This part insulates the front end of a 12-tooth stator from its coils and carries the connections. z = 0 is the stack's end face; angles run anticlockwise from the right, seen from the front.

- Stack: 75 mm outside, 46 bore; teeth 6 mm wide with 9.2 mm shoes, first tooth at 0°; slot floors at 33.5 mm radius. Three 1.7 mm holes at 35.3 mm radius, at 30°, 150° and 300°.
- Coils: seven turns under six of 1.25 mm wire, nested, needle-wound in place.
- Slot liners: 0.25 mm film, standing 0.5 mm out of the stack's end.
- Four flat terminals, 1 mm thick, with barbs 3.6 mm wide, pushed in 2.6 mm deep at 35.6 mm radius, at 25°, 37°, 49° and 210°.
- Sensor board: underside at z = 5.8, two 2 mm tapping screws at 35.4 mm radius, at 90° and 180°.
- Can: 75.2 mm bore, narrowing from z = 0.5 to 74.91 mm at z = 0.

Windings reach 100 °C and are varnished. 10,000 a year.

One moulding can do all these jobs if it stands the heat and resists flame, so I use glass-filled PA6 of V0 grade. A 0.9 mm plate covers the steel between the slots, all but 0.1 mm along their edges, where the slot liners stand up past the steel.

Two nested layers build up 1.25 × 1.866 = 2.33 mm. The cheeks at both ends of each coil therefore rise to z = 3.3, just above the wire. They leave 9.2 mm between them for seven turns, which need 8.75 mm.

Three 1.6 mm pegs enter the stack. Their uneven spacing allows only one position, so the board's place against the teeth is sure. Two posts, 3.9 mm across, carry it at z = 5.8, with pilot holes for the screws.

Each terminal socket has 1 mm walls and a pocket 3.4 mm long, so the 3.6 mm barbs bite. The rim is 74.8 mm across; two flats, cut back 0.6 mm, keep the gate marks off the can.

CAD program (build123d, mm):

```python
"""Front insulator: z = 0 is the stack's end face, and +z points away from the stack.

PEG_ANGLES, TERMINAL_ANGLES and BOARD_SCREW_ANGLES are counted as seen from the rear; the code turns each into 180 degrees less itself.
STACK_FRONT and BOARD_FRONT are stations along the motor's axis, counted toward the rear.
"""

import math
from build123d import *

STATOR_BORE = 46
SLOTS = 12
STACK_FRONT = 53
TOOTH, SHOE, SHOE_BACK, SLOT_FLOOR = 6, 9.2, 24.3, 33.5
END_PLATE = 0.9
END_PLATE_BORE = 46.2
FRONT_INSULATOR_OD = 74.8
CHEEK, CHEEK_HEIGHT, INNER_CHEEK, OUTER_CHEEK = 1, 3.3, 23.7, 33.9
PEG = 1.6
PEG_LENGTH = 1.5
PEG_RADIUS = 35.3
PEG_ANGLES = (30, 150, 240)
GATE_ANGLE, GATE_FLAT = 120, 0.6  # two flats keep the front insulator's gate marks off the can
TERMINAL_THICK = 1
TERMINAL_LEG = 3.6
TERMINAL_SEAT = 2.6
BARB_BITE = 0.2
TERMINAL_RADIUS, TERMINAL_ANGLES, SOCKET_WALL = 35.6, (155, 143, 131, 330), 1  # U, V, W and the star point
BOARD_FRONT, BOARD_THICK = 45.6, 1.6
BOARD_POST = 3.9
BOARD_PILOT = 1.55
BOARD_SCREW_RADIUS, BOARD_SCREW_ANGLES = 35.4, (0, 90)
ON_FLOOR = (Align.CENTER, Align.CENTER, Align.MIN)


def tan(degrees):
    return math.tan(math.radians(degrees))


def polar(radius, degrees):
    return radius * math.cos(math.radians(degrees)), radius * math.sin(math.radians(degrees))


PEGS = [polar(PEG_RADIUS, angle) for angle in PEG_ANGLES]
BOARD_SCREWS = [polar(BOARD_SCREW_RADIUS, angle) for angle in BOARD_SCREW_ANGLES]
TERMINAL_FOOT = STACK_FRONT - END_PLATE


def level(z, facing=1):
    """The plane across the axis at z, facing away from the stack (1) or toward it (-1)."""
    return Plane((0, 0, z), x_dir=(1, 0, 0), z_dir=(0, 0, facing))


def on_face(points, z, facing=1):
    return [Location(Plane((x, y, z), x_dir=(1, 0, 0), z_dir=(0, 0, facing))) for x, y in points]


def slot_corners(inset=0.0):
    """The slot between the first two teeth, drawn in by inset, and its opening to the bore."""
    half, side = 180 / SLOTS, TOOTH / 2 + inset
    root = (SLOT_FLOOR - inset) / math.cos(math.radians(half)) - side * tan(half)
    first = [(STATOR_BORE / 2 - 2, SHOE / 2), (SHOE_BACK + inset, SHOE / 2), (SHOE_BACK + inset, side), (root, side)]
    second = [Vector(u, -v).rotate(Axis.Z, 2 * half) for u, v in reversed(first)]
    return first + [(p.X, p.Y) for p in second]


def insulator(outside, pegs):
    """End plate on z = 0, with its pegs below and the coils' cheeks above."""
    with BuildPart() as cap:
        with BuildSketch():
            Circle(outside / 2)
            Circle(END_PLATE_BORE / 2, mode=Mode.SUBTRACT)
            with PolarLocations(0, SLOTS):
                Polygon(*slot_corners(-0.1), align=None, mode=Mode.SUBTRACT)
        extrude(amount=END_PLATE)
        with BuildSketch(level(END_PLATE)):
            with PolarLocations(INNER_CHEEK, SLOTS):
                Rectangle(CHEEK, SHOE - 0.4)
            with PolarLocations(OUTER_CHEEK, SLOTS):
                Rectangle(CHEEK, TOOTH - 0.4)
        extrude(amount=CHEEK_HEIGHT - END_PLATE, taper=1)
        with Locations(*on_face(pegs, 0, -1)):
            Cone(PEG / 2, PEG / 2 - 0.1, PEG_LENGTH, align=ON_FLOOR)
    return cap.part


sockets = [Location(polar(TERMINAL_RADIUS, 180 - angle), 180 - angle) for angle in TERMINAL_ANGLES]
posts, post_height = [(-x, y) for x, y in BOARD_SCREWS], TERMINAL_FOOT - BOARD_FRONT - BOARD_THICK
with BuildPart() as front:
    add(insulator(FRONT_INSULATOR_OD, [(-x, y) for x, y in PEGS]))
    with PolarLocations(FRONT_INSULATOR_OD / 2, 2, GATE_ANGLE):
        Box(2 * GATE_FLAT, STATOR_BORE, END_PLATE, align=ON_FLOOR, mode=Mode.SUBTRACT)
    with BuildSketch(level(END_PLATE)):
        with Locations(*sockets):
            Rectangle(TERMINAL_THICK + 2 * SOCKET_WALL, TERMINAL_LEG + 2 * SOCKET_WALL)
    extrude(amount=TERMINAL_SEAT)
    with BuildSketch(level(END_PLATE)):
        with Locations(*sockets):
            Rectangle(TERMINAL_THICK - 0.02, TERMINAL_LEG - BARB_BITE)
    extrude(amount=TERMINAL_SEAT, mode=Mode.SUBTRACT)
    with Locations(*on_face(posts, END_PLATE)):
        Cone(BOARD_POST / 2, BOARD_POST / 2 - 0.05, post_height, align=ON_FLOOR)
        Cone(BOARD_PILOT / 2 - 0.05, BOARD_PILOT / 2, post_height, align=ON_FLOOR, mode=Mode.SUBTRACT)

result = front.part
```
